Fixed to the end of a paint robot's forearm, this housing carries the bearings of the first wrist axis and surrounds the wrist's gears. Distances run forward from its rear joint face.

- Rear plate: Ø220, spigot Ø195.94 and 10 mm long, eight M5 screws on Ø210.
- Two slim bearings, 140 × 156 × 8 mm, occupying 86 to 94 and 126 to 134 mm. A spacer of Ø155.8 fills the 32 mm between their outer rings.
- A ring at the front, Ø189, joins at 136 mm with eight M4 screws on Ø174 and presses on the front bearing.
- A gear ring of Ø190 turns inside, from 40 to 62.5 mm; its hub narrows to Ø145 by 79 mm.
- Tilting load: about 180 N m at peak.
- The gear room is greased after assembly.
- Outside smooth, for wiping off paint.
- Quantity: 300 a year.

Everything here is round about one axis, so the cone is turned from 6061-T6 tube. That needs no pattern.

The outside flares in one smooth arc from Ø187 to Ø220, within 1 mm of its neighbours. Inside, a Ø193 bore clears the gear ring by 1.5 mm, and a taper follows the hub. The wall is thinnest there, about 4 mm. Strength does not set it: 180,000 / (π × 98.5² × 4) is 1.5 MPa.

The bearing seat is 0.012 mm smaller than the rings. Aluminium outgrows steel by about 0.0017 mm per kelvin at this diameter, so the grip is gone after 7 K. The rings are therefore also clamped, between a shoulder at 86 mm and the front ring. The front wall is 15.5 mm thick and takes the M4 threads. Two M6 ports near the rear let grease in and air out.

The model, in FreeCAD:

```python
"""Wrist cone. z runs rearward along the axis, and the rear joint face lies at z = 202: a distance d of the brief is z = 202 - d."""

import math
import FreeCAD as App
import Part
from FreeCAD import Vector


def sin(degrees):
    return math.sin(math.radians(degrees))


def cos(degrees):
    return math.cos(math.radians(degrees))


def polar(r, angle):
    return (r * cos(angle), r * sin(angle))


def bolt_circle(d, count, start=0):
    return [polar(d / 2, start + 360 * k / count) for k in range(count)]


def radial(r, z, angles, *hole):
    """One hole toward the axis at each angle."""
    return [([Vector(*polar(r, a), z)], Vector(cos(a), sin(a), 0), *hole) for a in angles]


PITCH = {3: 0.5, 4: 0.7, 5: 0.8, 6: 1, 8: 1.25, 10: 1.5, 12: 1.75, 16: 2}  # ISO 261 coarse
EDGE = 0.4  # lead-in on turned corners
TIGHT = 0.006
ZERO_MARK = ("blind", 2, 1)  # two such marks face each other across a joint at its mastering pose
SLIM = 8
LARGE_RACE = 70
CONE_FRONT, CONE_BACK, CONE_RADII, NOSE_RING = 58, 202, (93.5, 99.5, 110), 8
NECK_END = 116
WRIST_PLATE, WRIST_PILOT = 192, 98
CONE_FLARE = [(CONE_RADII[0], CONE_FRONT + NOSE_RING), (CONE_RADII[1], 130), (CONE_RADII[2], 194)]
CONE_INSIDE = [(CONE_RADII[2], CONE_BACK), (WRIST_PILOT, CONE_BACK), (WRIST_PILOT, WRIST_PLATE - 1), (96.5, WRIST_PLATE - 1), (96.5, 138), (75.5, 122), (75.5, NECK_END),
               (LARGE_RACE + SLIM - TIGHT, NECK_END), (LARGE_RACE + SLIM - TIGHT, CONE_FRONT + NOSE_RING)]
NOSE_BOLTS = bolt_circle(174, 8, 22.5)
CONE_BOLTS = bolt_circle(210, 8)
# Each group of holes: points, direction out of the material, kind, diameter, depth
CONE_PORTS = radial(108.5, 183, (240, 300), "tap through", 6, 13)
CONE_MARK = radial(CONE_RADII[0] + 0.2, CONE_FRONT + NOSE_RING + 3, [270], *ZERO_MARK)
CONE_HOLES = [([Vector(x, y, CONE_FRONT + NOSE_RING) for x, y in NOSE_BOLTS], Vector(0, 0, -1), "tap", 4, 10),
              ([Vector(x, y, CONE_BACK) for x, y in CONE_BOLTS], Vector(0, 0, 1), "tap", 5, 9.5)]


def broken(profile, edge=EDGE):
    """An open counter-clockwise profile with its square outside corners chamfered."""
    points = [profile[0]]
    for a, b, c in zip(profile, profile[1:], profile[2:]):
        corner = Vector(*b, 0)
        come, go = corner - Vector(*a, 0), Vector(*c, 0) - corner
        shortest = min(come.Length, go.Length)
        come.normalize()
        go.normalize()
        if come.cross(go).z > 0.99 and shortest > 2.2 * edge:
            before, after = corner - come * edge, corner + go * edge
            points += [(before.x, before.y), (after.x, after.y)]
        else:
            points.append(b)
    return points + [profile[-1]]


def spin(edges):
    """Revolves a closed profile in the XZ plane about the z axis."""
    return Part.Face(Part.Wire(edges)).revolve(Vector(0, 0, 0), Vector(0, 0, 1), 360)


def tap_drill(d):
    return round(d - PITCH[d] + 0.01, 1)


def hole_shape(kind, d, depth):
    r = d / 2
    side = [(0, 0.2), (r, 0.2), (r, -depth)]
    if kind == "tap":
        core, end = tap_drill(d) / 2, depth + 3 * PITCH[d]
        side += [(core, -depth), (core, -end), (0, -end - core * sin(20) / cos(20))]
    elif kind == "blind":
        side.append((0, -depth - r * sin(20) / cos(20)))
    else:
        side.append((0, -depth))
    return spin(Part.makePolygon([Vector(x, 0, z) for x, z in side + side[:1]]).Edges)


def drill(body, groups):
    tools = []
    for points, normal, *hole in groups:
        shape = hole_shape(*hole)
        turn = App.Rotation(Vector(0, 0, 1), normal)
        tools += [shape.transformed(App.Placement(point, turn).toMatrix()) for point in points]
    return body.cut(tools)


def cone_profile():
    """From the flare's wide end round the inside to its narrow end."""
    return broken([CONE_FLARE[2], *CONE_INSIDE, CONE_FLARE[0]])


inside = Part.makePolygon([Vector(x, 0, z) for x, z in cone_profile()])
flare = Part.Arc(*[Vector(x, 0, z) for x, z in CONE_FLARE]).toShape()
part = spin(inside.Edges + [flare])
part = drill(part, CONE_HOLES + CONE_PORTS + CONE_MARK)

result = part
Part.show(result)
```
